This elbow turns the water of a fire cannon from upright to level, and carries the barrel's tilting joint. Seen from the front and measured from the centre of its inlet face, the outlet's axis lies 172 up, and the outlet face looks left, 8 left of the inlet's axis. Below, a turning spindle has a 138 flange, a 96.9 spigot 5 high, twelve M6 screws and two 6 mm dowels, all on a 122 circle. Six M6 x 8 screws sit round the rim of the elbow's own inlet flange, 9 up. The tilt housing has a 132 face, a 97.1 socket and M5 screws on 114. A cover needs M5 threads 54 to the right, 116 and 190 up, 64 to the front and rear. The waterway is 86. Loads are 12 bar, the jet's 3.6 kN to the rear at the outlet's axis, 165 N m of turning torque from the spindle, and 250 N m about the outlet's axis from the tilt drive. Yearly need: 60.

The outlet face sits almost over the inlet, so a straight rise would leave no room to turn. I let the tube lean 48 to the right first, which gives the bend a radius of 56. An 86 bore can't be bent from tube that tightly, so I sand-cast it in A356 over a core. The centre line lies in one plane, and that is the parting.

An 8 mm wall sees 6.5 MPa at 12 bar, about 12 MPa from the jet's 620 N m, and up to 5 more from the tilt drive's 250. The worst M6 takes 1.7 kN from the jet, 0.7 from the tilt drive and 0.9 from pressure. Both flanges are 18 thick and milled.

The outlet has eleven M5 threads, not twelve: inside the bend the water lies 13 behind the face, and a drilled hole would break through. The spigot takes the jet's push, and the eleven hold the tilt drive's 250 N m by friction: at 0.15 that takes 29 kN, and pressure lifts 10, so each needs 3.6 kN. An M5 of A2-70, tightened to 70% of its yield, gives 4.5. The cover's bosses are thicker than the wall, so each gets a riser and a chill.

The model, in CadQuery:

```python
"""Pan elbow. The origin is the centre of its inlet face; y points up, x to the right as seen from the front, and z to the front."""

import math
import cadquery as cq

PITCH = {5: 0.8, 6: 1}  # ISO 261 coarse threads
RISER_Z = 971
GASKET_T = 2
BASE_Z = RISER_Z + GASKET_T
BASE_H = 36
TILT_X = -8
TILT_Z = 1286
WATERWAY = 86
PILOT, PILOT_H, RING_RECESS = 97, 5, (104.6, 2.3)  # every joint of the waterway: a pilot, and an O-ring 97 x 3
NOSE_D = 132
SPINDLE_FLANGE = 138
SPINDLE_L = 105
INLET_PCD = 114
INLET_SCREWS = 12
OUTLET_PCD = 122
ELBOW_FLANGE_T = 18
OUTLET_SCREWS = 12
DOWEL_D = 6
DOWEL_DEPTH = 8.5
DOWEL_ANGLE = 60
RIM_SCREWS = 6
RIM_SCREW_ANGLE = -30
PAN_Z = BASE_Z + BASE_H
ELBOW_D, ELBOW_LEAN, PAN_BEND, COVER_BOSSES, BOSS_Y = 102, 48, 56, [(54, 116), (54, 190)], 64
PAN_RISE = TILT_Z - PAN_Z - SPINDLE_L


def turned(workplane, corners):
    """A piece turned about the workplane's y, from corners (diameter, y)."""
    return workplane.polyline([(d / 2, y) for d, y in corners]).close().revolve(360, (0, 0, 0), (0, 1, 0))


def stepped_holes(mouths, diameter, depth, core, core_depth):
    """Blind holes that go in along -z at the workplane's points, each with a deeper core hole that ends in a 140 degree point."""
    tip = core / 2 / math.tan(math.radians(70))
    hole = turned(
        cq.Workplane("XZ"),
        [(0, 0), (diameter, 0), (diameter, -depth), (core, -depth), (core, -core_depth), (0, -core_depth - tip)],
    ).val()
    return mouths.eachpoint(lambda place: hole.moved(place), True)


def tap(mouths, size, depth):
    """Blind tapped holes: the thread at its major diameter, and the core hole three pitches deeper."""
    return stepped_holes(mouths, size, depth, round(size - PITCH[size] + 0.001, 1), depth + 3 * PITCH[size])


def dowel_holes(mouths):
    """Blind reamed holes; the drill goes 1 deeper."""
    return stepped_holes(mouths, DOWEL_D, DOWEL_DEPTH, DOWEL_D - 0.2, DOWEL_DEPTH + 1)


def flange(workplane, diameter):
    """An elbow's flange, which runs out into the tube; its face is y = 0, and the tube goes to +y."""
    return turned(
        workplane,
        [(0, 0), (diameter, 0), (diameter, ELBOW_FLANGE_T), (WATERWAY + 8, ELBOW_FLANGE_T + 5), (0, ELBOW_FLANGE_T + 5)],
    )


def pan_tube(diameter):
    bend_y = PAN_RISE - PAN_BEND
    path = (
        cq.Workplane("XY")
        .moveTo(0, 0)
        .lineTo(0, 4)
        .tangentArcPoint((ELBOW_LEAN / 2, (4 + bend_y) / 2), relative=False)
        .tangentArcPoint((ELBOW_LEAN, bend_y), relative=False)
        .tangentArcPoint((TILT_X, PAN_RISE), relative=False)
        .wire()
    )
    return cq.Workplane("ZX").circle(diameter / 2).sweep(path)


def before_outlet(distance):
    """A workplane across the outlet's axis, this far before its face; its normal points into the elbow."""
    return cq.Workplane("YZ", origin=(TILT_X - distance, PAN_RISE, 0))


# The outside, with a foundry fillet where the tube leaves the inlet flange
elbow = (
    pan_tube(ELBOW_D)
    .union(flange(cq.Workplane("XY"), SPINDLE_FLANGE))
    .edges(cq.selectors.BoxSelector((-60, ELBOW_FLANGE_T + 2, -60), (60, ELBOW_FLANGE_T + 7, 60), boundingbox=True))
    .fillet(3)
    .union(flange(cq.Workplane("ZX", origin=(TILT_X, PAN_RISE, 0)), NOSE_D))
    .union(before_outlet(PILOT_H).circle((PILOT - 0.1) / 2).extrude(PILOT_H + 1))
)
for x, y in COVER_BOSSES:
    elbow = elbow.union(
        turned(
            cq.Workplane("XZ", origin=(x, y, 0)),
            [(0, -BOSS_Y), (19, -BOSS_Y), (26, 0), (19, BOSS_Y), (0, BOSS_Y)],
        )
    )

# The waterway
elbow = elbow.cut(pan_tube(WATERWAY)).cut(before_outlet(PILOT_H).circle(WATERWAY / 2).extrude(PILOT_H))
# keeps the room before the outlet's face clear; the leaning tube stays just outside it
elbow = elbow.cut(before_outlet(40).circle((NOSE_D + 8) / 2).circle((PILOT - 0.1) / 2).extrude(40))

# What takes a spindle: its pilot and O-ring, its screws and its dowels
elbow = (
    elbow.cut(
        turned(
            cq.Workplane("XY"),
            [(0, 0), (RING_RECESS[0], 0), RING_RECESS, (PILOT, RING_RECESS[1]), (PILOT, PILOT_H + 0.5), (0, PILOT_H + 0.5)],
        )
    )
    .cut(tap(cq.Workplane("XZ").polarArray(OUTLET_PCD / 2, 180 / OUTLET_SCREWS, 360, OUTLET_SCREWS), 6, 12))
    .cut(dowel_holes(cq.Workplane("XZ").polarArray(OUTLET_PCD / 2, -DOWEL_ANGLE, 360, 2)))
)

# Screws in the rim of the inlet flange
for k in range(RIM_SCREWS):
    angle = math.radians(RIM_SCREW_ANGLE + 360 * k / RIM_SCREWS)
    c, s = math.cos(angle), math.sin(angle)
    rim = cq.Plane((SPINDLE_FLANGE / 2 * c, ELBOW_FLANGE_T / 2, SPINDLE_FLANGE / 2 * s), (0, 1, 0), (c, 0, s))
    elbow = elbow.cut(tap(cq.Workplane(rim), 6, 9.5))

# Screws in the outlet's face; the lowest place of the bolt circle stays free
outlet_face = cq.Workplane(cq.Plane((TILT_X, PAN_RISE, 0), (0, 0, 1), (-1, 0, 0)))
step = 360 / INLET_SCREWS
elbow = elbow.cut(tap(outlet_face.polarArray(INLET_PCD / 2, -90 + step, 360 - 2 * step, INLET_SCREWS - 1), 5, 12.5))

# Screws in both ends of the cover bosses
for x, y in COVER_BOSSES:
    for k in (1, -1):
        elbow = elbow.cut(tap(cq.Workplane(cq.Plane((x, y, k * BOSS_Y), (1, 0, 0), (0, 0, k))), 5, 11))

result = elbow
```
